The drone's tail stands on two upright fins. I need the fixed part of one, alike for left and right: 80 a year.

The datum is the rudder's hinge axis at the fin's foot. The tail's base ends there with a section 28 mm thick that reaches 180 mm forward; 378 mm higher a corner piece begins, 20.5 mm thick and reaching 107 mm forward. Match both. Each full section ends 60 mm behind the hinge, and the rudder fills that part. Its nose has a radius of 7.7 mm, and it swings 25° each way.

A spar tube of 10 mm runs upright 75 mm ahead of the hinge and carries the bending. Two M3 screws come up from the base, 47 and 125 mm ahead, and keep the fin from lifting or twisting.

At 30 m/s expect a side load of about 35 N. Low weight counts double here, so far behind the centre of gravity.

With a spar to take the bending, the fin only has to hold its shape and pass 35 N to the tube. A skin of 0.8 mm does that with four thin ribs: one at each end and two between, 126 mm apart. Each rib has a collar round the spar's 10.2 mm bore, where the tube is bonded.

The rear edge is a hollow of 8.5 mm radius about the hinge. It leaves 0.8 mm round the rudder's nose at any angle.

The two screws pull on melted-in inserts, and a bare boss would tear out of so thin a floor. Each boss is 9 mm across and stands in a web 2 mm thick and 14 mm high, which ties it to both skins.

Skin, ribs and webs in one closed piece suit PA12 powder printing. A 10 mm passage through all the ribs lets the powder out. The outside is painted.

CAD program (CadQuery, mm):

```python
"""Fin."""

import math
import cadquery as cq

SIDES = (1, -1)  # left, right
FIN_ROOT_FOIL = (240, 27.5, 0)  # chord, thickness and camber; the blunt trailing edge adds 0.5 to the thickness
FIN_TOP_FOIL = (167, 20, 0)
PANEL = 378  # height of the fin, as much as the printer allows
TAIL_SKIN = 0.8
FLAP_CHORD = 60
COVE = 8.5
COVE_LIP = -4.5
TAIL_SPAR = (10, 8)
TAIL_SPAR_Y = -75
FIN_SCREW_YS = (-125, -47)
FIN_WEB = (2, 14)  # thickness and height of the web that ties each of a fin's screw bosses to both skins


def foil_point(u, side, shape, edge, inset=0.0):
    """A point of a NACA four-digit section at u squared of its chord. edge: half the thickness of the trailing edge."""
    chord, thickness, camber = shape

    def outside(v):
        x = v * v
        half = 5 * thickness * (0.2969 * v - 0.126 * x - 0.3516 * x ** 2 + 0.2843 * x ** 3 - 0.1036 * x ** 4)
        return cq.Vector(chord * x, camber * x * (1 - x) * (4.85 - 1.9 * x) + side * (half + edge * x))

    way = (outside(u + 1e-5) - outside(u - 1e-5)).normalized()
    return outside(u) + cq.Vector(way.y * (1 - u ** 12), -way.x * (1 - u ** 12) - u ** 12) * (side * inset)


def flank(side, shape, edge, inset=0.0, until=1.0):
    """The upper or lower curve of a section, from its nose to a share of its chord."""
    step = math.sqrt(until) / 12
    point = lambda u: foil_point(u, side, shape, edge, inset)
    ways = [(point(u + 1e-3) - point(u - 1e-3)) * (step / 2e-3) for u in (0, 12 * step)]
    return cq.Edge.makeSpline(
        [point(k * step) for k in range(13)],
        tangents=[cq.Vector(0, ways[0].y), ways[1]],
        parameters=[float(k) for k in range(13)],
        scale=False,
    )


def foil(shape, edge, inset=0.0, until=1.0):
    upper, lower = (flank(side, shape, edge, inset, until) for side in SIDES)
    return cq.Wire.assembleEdges([upper, cq.Edge.makeLine(upper.endPoint(), lower.endPoint()), lower])


def tail_section(shape, z, inset=0.0, end=FLAP_CHORD):
    """A section of the tail about its hinge line, from the nose to end."""
    nose = FLAP_CHORD - shape[0]
    plane = cq.Plane(origin=(0, nose, z), xDir=(0, 1, 0), normal=(0, 0, -1))
    return foil(shape, TAIL_SKIN, inset, (end - nose) / shape[0]).moved(cq.Location(plane))


def block(xs, ys, zs):
    """A box between two x, two y and two z."""
    size = [b - a for a, b in (xs, ys, zs)]
    return cq.Workplane("XY", origin=(xs[0], ys[0], zs[0])).box(*size, centered=False)


def rod(d, y, bottom, top):
    """An upright cylinder at y, from one height to another."""
    return cq.Workplane("XY", origin=(0, y, bottom)).circle(d / 2).extrude(top - bottom)


def tail_panel(first, last, ribs, bosses=()):
    """The fixed part of the fin: skin, ribs on a spar, and a cove for the rudder."""

    def span(inset, end, zs):
        sections = [tail_section(shape, z, inset, end) for shape, z in zip((first, last), zs)]
        return cq.Workplane(obj=cq.Solid.makeLoft(sections, True))

    lengthwise = lambda d, y: rod(d, y, -2, PANEL + 2)

    room = span(TAIL_SKIN, -2, (-0.1, PANEL + 0.1)).cut(lengthwise(2 * (COVE + TAIL_SKIN), 0))
    for z in ribs:
        half = 1 if z in (0, PANEL) else 0.5
        room = room.cut(block((-20, 20), (-250, 0), (z - half, z + half)))
        room = room.cut(rod(TAIL_SPAR[0] + 2.4, TAIL_SPAR_Y, z - 6, z + 6))
    for boss in bosses:
        room = room.cut(boss)
    room = room.union(lengthwise(10, -26))  # lets the powder out

    return (
        span(0, COVE_LIP, (0, PANEL))
        .cut(lengthwise(2 * COVE, 0))
        .cut(room)
        .cut(lengthwise(TAIL_SPAR[0] + 0.2, TAIL_SPAR_Y))
    )


thick, high = FIN_WEB
bosses = [rod(9, y, -1, 8) for y in FIN_SCREW_YS]
webs = [block((-20, 20), (y - thick / 2, y + thick / 2), (0, high)) for y in FIN_SCREW_YS]
screw_holes = cq.Workplane("XY").pushPoints([(0, y) for y in FIN_SCREW_YS]).circle(2).extrude(9)
fin = tail_panel(FIN_ROOT_FOIL, FIN_TOP_FOIL, (0, PANEL / 3, 2 * PANEL / 3, PANEL), bosses + webs).cut(screw_holes)

result = fin
```
